- Carries the right end of a gantry's cross beam on a riser 172 mm square. 40 a year.
- Datum: centre of the lower face; x outward, y back toward the beam, z up.
- Riser below: M8 screws from underneath at x ±36, y ±65; two 8 mm dowels at (0, ±35), which stay in this plate.
- Beam: upright face at y 86. Two M8 screws come through it at x −61 and 10, z 19, and an 8 mm dowel at x −20, z 19 also stays in this plate.
- Gusset on top: 30 mm thick, centred on x 71, with M8 threads in its foot at y 12 and 52.
- A tool carriage sweeps over the plate, its lower edge at z 36.
- Loads: 0.9 kN down; about 11 kN along y in an emergency stop.

The sweeping tool carriage caps the height at 36 mm, so the plate is 34 thick and passes 2 mm below it. Nothing may stand up from the top except the gusset at the outer edge. All threads for the riser are therefore blind from below, 18 mm deep.

In plan it repeats the riser's 172 mm square, so the load goes straight down. It is milled 6061, with every joining face cut true.

The gusset's screws enter from below through 9 mm counterbores, which the riser then covers. The gusset must go on first. In the back face the two M8 threads and the dowel hole share one row at z 19. They pass beside the riser's threads, which stand at other x positions.

Dowels are a press fit here and slip into the neighbours, so the beam can come off and return square. Two M5 threads sit in the top near the front inner corner.

CAD program (build123d, mm):

```python
"""Right foot plate."""

import math
from typing import NamedTuple
from build123d import *

PITCH = {3: 0.5, 4: 0.7, 5: 0.8, 6: 1, 8: 1.25, 10: 1.5, 12: 1.75, 25: 1.5}
TAP_DRILL = {3: 2.5, 4: 3.3, 5: 4.2, 6: 5, 8: 6.8, 10: 8.5, 12: 10.2, 25: 23.5}
CLEARANCE = {3: 3.4, 4: 4.5, 5: 5.5, 6: 6.6, 8: 9, 10: 11, 12: 14}  # ISO 273 medium, but 14 for M12
COUNTERBORE = {3: 6.5, 5: 9.5, 6: 11, 8: 15, 10: 17.5, 12: 20}
FLAT_HEAD = {4: 9, 5: 11.2, 6: 13.4, 8: 17.9}  # ISO 10642
HEAD_SUNK = 0.2
DOWEL_D, DOWEL_L = 8, 20  # ISO 2338
PRESS, SLIP = -0.02, 0.03  # reamed sizes beside the dowel's
REAM_STOCK, REAM_RUNOUT = 0.2, 0.6
LEAD_IN = 0.5
DRILL_POINT = 118
STACK = 172
STACK_CORNER = 2
FOOT_H = 34
STACK_SCREWS = [(x, y) for x in (-36, 36) for y in (-65, 65)]
STACK_DOWELS = [(0, -35), (0, 35)]
GUSSET_T = 30
GUSSET_X = (STACK - GUSSET_T) / 2
GUSSET_SCREWS = (12, 52)
FOOT_BACK_SCREWS, FOOT_BACK_DOWEL, FOOT_BACK_Z = (-61, 10), -20, 19
SPARE_HOLES = [(-76, -78), (-76, -53)]
NORMALS = {"+X": (1, 0, 0), "-X": (-1, 0, 0), "+Y": (0, 1, 0), "-Y": (0, -1, 0), "+Z": (0, 0, 1), "-Z": (0, 0, -1)}


def grid(xs, ys):
    return [(x, y) for x in xs for y in ys]


def oblong(x0, x1, y0, y1, radius=0):
    return [(x0, y0, radius), (x1, y0, radius), (x1, y1, radius), (x0, y1, radius)]


def centred(length, width, radius=0):
    return oblong(-length / 2, length / 2, -width / 2, width / 2, radius)


def outline(corners):
    """A sketch through corners (x, y, radius), counterclockwise."""
    with BuildSketch(mode=Mode.PRIVATE) as sketch:
        Polygon(*[corner[:2] for corner in corners], align=None)
        for x, y, radius in corners:
            if radius:
                fillet(sketch.vertices().sort_by_distance((x, y, 0))[0], radius)
    return sketch.sketch


def turned(section):
    """A solid of revolution about z through points (radius, z)."""
    with BuildPart(mode=Mode.PRIVATE) as body:
        with BuildSketch(Plane.XZ):
            Polygon(*section, align=None)
        revolve(axis=Axis.Z)
    return body.part


class Holes(NamedTuple):
    """Like holes in one face. Points are the two coordinates that lie in the face, in the order x, y, z."""
    kind: str  # tapped, clearance or reamed
    size: float
    face: str
    level: float
    points: list
    depth: float
    through: bool = False
    counterbore: float = 0
    countersunk: bool = False

    @property
    def mouths(self):
        k = "XYZ".index(self.face[1])
        return [(*point[:k], self.level, *point[k:]) for point in self.points]

    @property
    def drill(self):
        if self.kind == "reamed":
            return round(self.size - REAM_STOCK, 1)
        return (TAP_DRILL if self.kind == "tapped" else CLEARANCE)[self.size]

    @property
    def drill_depth(self):
        if self.through:
            return self.depth
        return self.depth + (3 * PITCH[self.size] if self.kind == "tapped" else REAM_RUNOUT)

    @property
    def point(self):
        return self.drill / 2 / math.tan(math.radians(DRILL_POINT / 2))

    @property
    def mouth(self):
        """Diameter of the countersink or lead-in, if there is one."""
        if self.countersunk:
            return FLAT_HEAD[self.size] + 2 * HEAD_SUNK
        return self.size + 2 * LEAD_IN if self.kind == "reamed" else 0

    def section(self):
        r = (self.drill if self.kind == "clearance" else self.size) / 2
        if self.counterbore:
            wide = COUNTERBORE[self.size] / 2
            top = [(wide, 0), (wide, -self.counterbore), (r, -self.counterbore)]
        elif self.mouth:
            top = [(self.mouth / 2, 0), (r, r - self.mouth / 2)]
        else:
            top = [(r, 0)]
        if self.through:
            return [(0, 0), *top, (r, -self.depth), (0, -self.depth)]
        core = self.drill / 2
        return [(0, 0), *top, (r, -self.depth), (core, -self.depth), (core, -self.drill_depth), (0, -self.drill_depth - self.point)]

    def places(self, below=0):
        return [Plane(origin=mouth, z_dir=NORMALS[self.face]).location * Pos(0, 0, -below) for mouth in self.mouths]

    def seats(self, *frames):
        """Where the screws or dowels of these holes sit, for a piece at each of the frames."""
        below = DOWEL_L / 2 if self.kind == "reamed" else self.counterbore or HEAD_SUNK * self.countersunk
        return [frame * place for frame in frames for place in self.places(below)]


def tapped(size, face, level, points, depth, through=False):
    return Holes("tapped", size, face, level, points, depth, through)


def clearance(size, face, level, points, depth, counterbore=0, countersunk=False):
    return Holes("clearance", size, face, level, points, depth, True, counterbore, countersunk)


def reamed(fit, face, level, points, size=DOWEL_D, through=0):
    return Holes("reamed", size + fit, face, level, points, through or DOWEL_L / 2 + (2 if fit == SLIP else 0), bool(through))


def drill(*patterns):
    for holes in patterns:
        cutter = turned(holes.section())
        with Locations(*holes.places()):
            add(cutter, mode=Mode.SUBTRACT)


STACK_PLAN = centred(STACK, STACK, STACK_CORNER)
FOOT_DOWELS = reamed(PRESS, "-Z", 0, STACK_DOWELS)


def gusset_screws(side):
    return clearance(8, "-Z", 0, grid([side * GUSSET_X], GUSSET_SCREWS), FOOT_H, counterbore=9)


def foot_dowel(side):
    return reamed(PRESS, "+Y", STACK / 2, [(side * FOOT_BACK_DOWEL, FOOT_BACK_Z)])


def foot_holes(side):
    return [tapped(8, "-Z", 0, STACK_SCREWS, 18), FOOT_DOWELS, gusset_screws(side), foot_dowel(side),
            tapped(8, "+Y", STACK / 2, [(side * x, FOOT_BACK_Z) for x in FOOT_BACK_SCREWS], 18),
            tapped(5, "+Z", FOOT_H, [(side * x, y) for x, y in SPARE_HOLES], 10)]


with BuildPart() as foot:
    with BuildSketch():
        add(outline(STACK_PLAN))
    extrude(amount=FOOT_H)
    drill(*foot_holes(1))

result = foot.part
```
